A servo screwdriver needs the shaft between its gearbox and its exchangeable bit. Datum: z = 0 at the underside of the housing, z upward.

- Gearbox shaft: 8 mm with a flat, its end at z = 13. A set screw is reached from the side at z = 26.5.
- Two ball bearings, 15 by 24 by 5 mm, at z = 5 to 10 and 16 to 21, with a spacer between. Both are fitted from above.
- Bit: 4 mm shank, its end at z = 2. The last 5 mm has a flat 0.5 mm off the axis, to be driven by a 2 mm pin. A 3 mm ball locks a groove at z = -8.
- A sprung sleeve of 9 mm bore slides over the ball. It rises 3 mm from z = 0 to free it, and rests on a clip for a 7 mm groove, under its lower end at z = -13.
- Torque up to 2 N m, 1,000 rpm, about 46 N of upward thrust, and up to 339 N in a crash.
- 600 a year.

Bit and gearbox must run on one axis, so the journal and the gearbox's socket are turned in one chucking, and the nose is then cut in a collet on that journal. Stainless 303 turns cleanly and is passivated.

The journal is 15.006 mm, a light press in the bearings' inner rings. Above them it drops to 14.8 mm, so both slide down easily to where the press fit begins. A 17 mm flange under the lower ring takes the bit's thrust and also stops the sleeve after its 3 mm.

The 8.95 mm nose guides the sleeve. The bit's socket is 4.03 mm and 20 mm deep, and 10 mm of solid metal parts it from the 8.02 mm gearbox socket.

The drive pin's hole runs across the nose, off centre, so that the pin lies along the bit's flat with 0.05 mm of play. A drill would wander on the round there, so a 3 mm wide flat is milled first. The ball's hole ends in a cone, which keeps the ball from falling in when the bit is out.

The model, in CadQuery:

```python
"""Spindle."""

import math
import cadquery as cq

PRESS, JOURNAL = 0.02, 0.006  # a press fit's hole is so much smaller, a bearing's shaft so much larger
LEAD_IN = 0.5  # chamfer at the mouths of both sockets
FLANGE_TOP = 33
SPINDLE_D = 15
SPINDLE_SEATS = (5, 16)
BIT_D = 4
SPINDLE_BEARING = (24, 5)
SPINDLE_Z = (-18, 30.5)
COLLAR_Z = (-13, 0)
BIT_Z = (-98, 2)
SPINDLE_SHOULDER, SPINDLE_FLANGE = SPINDLE_SEATS[1] + SPINDLE_BEARING[1], (17, 3)  # top of the bearings; diameter and underside of the flange below them
CHUCK_D = 9
COLLAR_PLAY = 0.05
BALL_AT = (0, 2.98, -8)
BALL_SEAT = (3.1, 2.1)
DRIVE_PIN_AT = (1.55, -0.5)
CLIP_GROOVE = (7, 0.95)
CLIP_T = 0.9
PIN_FLAT, PIN_FLAT_W = 3.5, 3  # milled across the nose, so that the drill for the drive pin starts square
DRIVE_SCREW_Z = 26.5
GEARBOX_SHAFT = (8, 20)


def seat(z, d, floor):
    """A bore with a lead-in, from its mouth at z to its floor."""
    lead_in = math.copysign(LEAD_IN, floor - z)
    return turned((0, z), (d + 2 * LEAD_IN, z), (d, z + lead_in), (d, floor), (0, floor))


def turned(*profile):
    """Revolves (diameter, z) corners about z."""
    return cq.Workplane("XZ").polyline([(d / 2, z) for d, z in profile]).close().revolve(360, (0, 0, 0), (0, 1, 0))


CHUCK_NOSE, CLIP_Z = CHUCK_D - COLLAR_PLAY, COLLAR_Z[0] - CLIP_T
CHUCK_PROFILE = [(CHUCK_NOSE - 1, SPINDLE_Z[0]), (CHUCK_NOSE, SPINDLE_Z[0] + 0.5), (CHUCK_NOSE, SPINDLE_FLANGE[1]), SPINDLE_FLANGE]
JOURNAL_PROFILE = [(SPINDLE_D - 1.2, SPINDLE_Z[1]), (SPINDLE_D - 0.2, SPINDLE_Z[1] - 0.5), (SPINDLE_D - 0.2, SPINDLE_SHOULDER + 1), (SPINDLE_D + JOURNAL, SPINDLE_SHOULDER + 0.5),
                   (SPINDLE_D + JOURNAL, SPINDLE_SEATS[0]), (SPINDLE_FLANGE[0], SPINDLE_SEATS[0])]
BIT_SOCKET, SHAFT_SOCKET = BIT_D + 0.03, (GEARBOX_SHAFT[0] + 0.02, FLANGE_TOP - GEARBOX_SHAFT[1] - 1)  # diameters, and the floor under the gearbox's shaft
DRILL_CONE = math.tan(math.radians(31))  # of a 118 degree point

(low, top), (ball_hole, ball_floor) = SPINDLE_Z, BALL_SEAT

clip_groove = turned((CLIP_GROOVE[0], CLIP_Z), (CHUCK_D, CLIP_Z), (CHUCK_D, CLIP_Z + CLIP_GROOVE[1]), (CLIP_GROOVE[0], CLIP_Z + CLIP_GROOVE[1]))
drive_screw = cq.Workplane("XZ", origin=(0, SPINDLE_D / 2, DRIVE_SCREW_Z)).circle(4 / 2).extrude(SPINDLE_D / 2)
pin_flat = (
    cq.Workplane("XY")
    .box(CHUCK_D, CHUCK_D - PIN_FLAT, PIN_FLAT_W, centered=(True, False, True))
    .translate((0, PIN_FLAT, DRIVE_PIN_AT[1]))
)
# the pin lies along the bit's flat, and drives it
drive_pin = cq.Workplane("XZ", origin=(DRIVE_PIN_AT[0], PIN_FLAT, DRIVE_PIN_AT[1])).circle((2 - PRESS) / 2).extrude(CHUCK_D)
ball_seat = (
    cq.Workplane("XY", origin=(0, ball_floor, BALL_AT[2]))
    .polyline([(0, -ball_hole / 2 * DRILL_CONE), (ball_hole / 2, 0), (ball_hole / 2, CHUCK_D), (0, CHUCK_D)])
    .close()
    .revolve(360, (0, 0, 0), (0, 1, 0))
)

spindle = (
    turned((0, low), *CHUCK_PROFILE, *JOURNAL_PROFILE[::-1], (0, top))
    .cut(clip_groove)
    .cut(seat(low, BIT_SOCKET, BIT_Z[1]))
    .cut(seat(top, *SHAFT_SOCKET))
    .cut(drive_screw)
    .cut(pin_flat)
    .cut(drive_pin)
    .cut(ball_seat)
)

result = spindle
```
